A slider that works a breaker runs on two parallel rods across the breaker's front. Design the bracket that holds the rods at one end; the same piece, turned half round, holds the other end.

Zero is midway between two M4 mounting screws, 25 mm apart, on the breaker's flat shoulder. "In" is toward the breaker's middle.
- **Rods:** 26 mm apart, 28.8 mm above the shoulder. Each has its step 9.5 mm in, then a 4 mm spigot, 2 mm long. Their spacing varies slightly with the slider's bores.
- **Front cover:** rests against the bracket 7.5 mm in, and is held by an M4 screw 10.5 mm up, on the middle line. Its roof is 37 mm up.
- **Terminal access:** an 8.5 mm wide notch on the middle line, from 3 mm in outward, stays open.
- **Barriers:** 2.8 mm wide, slide in from the front in line with each mounting screw, from 6 mm outward.

Worst case, a forced slider pushes the rods sideways: 840 N x 102 mm / 95 mm = 900 N per bracket. Make 80,000 a year.

An angle of 2 mm sheet does this: two ears under the mounting screws and an upright for the rods. The sheet is as thick as the spigots are long, so the rods end flush and the cover can rest on the upright.

The upright is 39 mm wide and takes the sideways load in its own plane. Its weakest section is just above the bend, where the gap between the ears runs up into it: 900 N x 25.8 mm / 496 mm³ = 47 MPa, well within DC01.

The ears are weaker, and they decide the steel. The same load tips the bracket over one ear's outer edge, 32 mm from the other ear's screw, and pulls that other ear up with 900 N x 28.8 mm / 32 mm = 810 N. The ear bends between the middle of the upright's sheet and the edge of the screw's 7.6 mm washer, 4.7 mm apart: 810 N x 4.7 mm / 9.3 mm³ = 409 MPa, while DC01 yields at 280 MPa at most. So the sheet is HC420LA, which yields at 420 MPa or more and still takes the bend's inside radius of 1 mm. The ear's whole section gives way only at 1.5 times the load at which its surface yields.

That gap is 11 mm wide and leaves the terminal notch open. Each ear's end is hollowed to 4.8 mm from its screw, so that a barrier slides past.

One rod hole is round, 4.1 mm. The other is 4.7 mm wide, so the rods can follow the slider's own spacing. With the second bracket turned round, each rod is located at one end.

For the cover screw, a collar drawn 1.7 mm inward gives 3.7 mm of thread. A progressive die does all this, tapping included; zinc plating follows.

CAD program (FreeCAD, mm):

```python
"""Rod bracket. X runs along the two mounting screws, Y outward, Z to the front; the brief's zero is at (0, 56, 57)."""

import math
import FreeCAD as App
import Part
from FreeCAD import Vector

POLE_PITCH = 25
SHOULDER = 57
MOUNT_X, MOUNT_Y = POLE_PITCH / 2, 56
SHEET_T = 2  # of HC420LA: the ears would yield in DC01
SHEET_COLLAR = 1.7
BRACKET_W, BRACKET_Y, BRACKET_TOP, EAR_W, EAR_END = 39, 48.5, 90.8, 14, 62.5
ROD_X = 13
ROD_Z = 85.8
ROD_END = 4
COVER_SCREW_Z = 67.5


def oblong(w, h, at, r, length):
    """A bar along Y from y = 0, with its section centred on at = (X, Z) and corners of radius r."""
    bar = Part.makeBox(w, length, h, Vector(at[0] - w / 2, 0, at[1] - h / 2))
    return bar.makeFillet(r, [e for e in bar.Edges if e.BoundBox.YLength > length / 2])


def folded(end, wall, foot, top, t, r, x):
    """The edge view, at x, of a strip of thickness t that is bent along its middle line, with inside radius r."""
    y, z = wall + t / 2 + r, foot + t / 2 + r  # centre of the bend

    def bend(radius):
        s = radius * math.sqrt(0.5)
        return Part.Arc(Vector(x, y, z - radius), Vector(x, y - s, z - s), Vector(x, y - radius, z)).toShape()

    return Part.Face(Part.Wire([
        Part.makeLine(Vector(x, end, foot - t / 2), Vector(x, y, foot - t / 2)),
        bend(r + t),
        Part.makeLine(Vector(x, wall - t / 2, z), Vector(x, wall - t / 2, top)),
        Part.makeLine(Vector(x, wall - t / 2, top), Vector(x, wall + t / 2, top)),
        Part.makeLine(Vector(x, wall + t / 2, top), Vector(x, wall + t / 2, z)),
        bend(r),
        Part.makeLine(Vector(x, y, foot + t / 2), Vector(x, end, foot + t / 2)),
        Part.makeLine(Vector(x, end, foot + t / 2), Vector(x, end, foot - t / 2)),
    ]))


wall, foot = BRACKET_Y - SHEET_T / 2, SHOULDER + SHEET_T / 2
profile = folded(EAR_END, wall, foot, BRACKET_TOP, SHEET_T, 1, -BRACKET_W / 2)
bracket = profile.extrude(Vector(BRACKET_W, 0, 0))
bracket = bracket.cut(oblong(BRACKET_W - 2 * EAR_W, 10, (0, SHOULDER), 1, EAR_END))

# upright edges at the ends of the ears, and the top corners of the wall
corners = []
for e in bracket.Edges:
    c = e.CenterOfMass
    if abs(c.y - EAR_END) < 0.01 and abs(c.z - foot) < 0.01 and e.BoundBox.ZLength > 1:
        corners.append(e)
    elif abs(c.z - BRACKET_TOP) < 0.01 and abs(c.y - wall) < 0.01 and e.BoundBox.YLength > 1:
        corners.append(e)
bracket = bracket.makeFillet(1.5, corners)

cuts = []
for x in (-MOUNT_X, MOUNT_X):
    cuts.append(Part.makeCylinder(9 / 2, SHEET_T, Vector(x, EAR_END + 2.8, SHOULDER)))
    cuts.append(Part.makeCylinder(4.5 / 2, SHEET_T, Vector(x, MOUNT_Y, SHOULDER)))
cuts.append(Part.makeCylinder((ROD_END + 0.1) / 2, BRACKET_Y, Vector(-ROD_X, 0, ROD_Z), Vector(0, 1, 0)))
# the slot lets the rods take the slider's pitch
cuts.append(oblong(ROD_END + 0.7, ROD_END + 0.1, (ROD_X, ROD_Z), 1.8, BRACKET_Y))
bracket = bracket.cut(cuts)

# a collar drawn up from the sheet, and tapped through
collar = Part.makeCylinder((4 + SHEET_T) / 2, SHEET_COLLAR,
                           Vector(0, BRACKET_Y - SHEET_T, COVER_SCREW_Z), Vector(0, -1, 0))
tap = Part.makeCylinder(4 / 2, SHEET_T + SHEET_COLLAR,
                        Vector(0, BRACKET_Y, COVER_SCREW_Z), Vector(0, -1, 0))
bracket = bracket.fuse(collar).cut(tap)

result = bracket.removeSplitter()
Part.show(result)
```
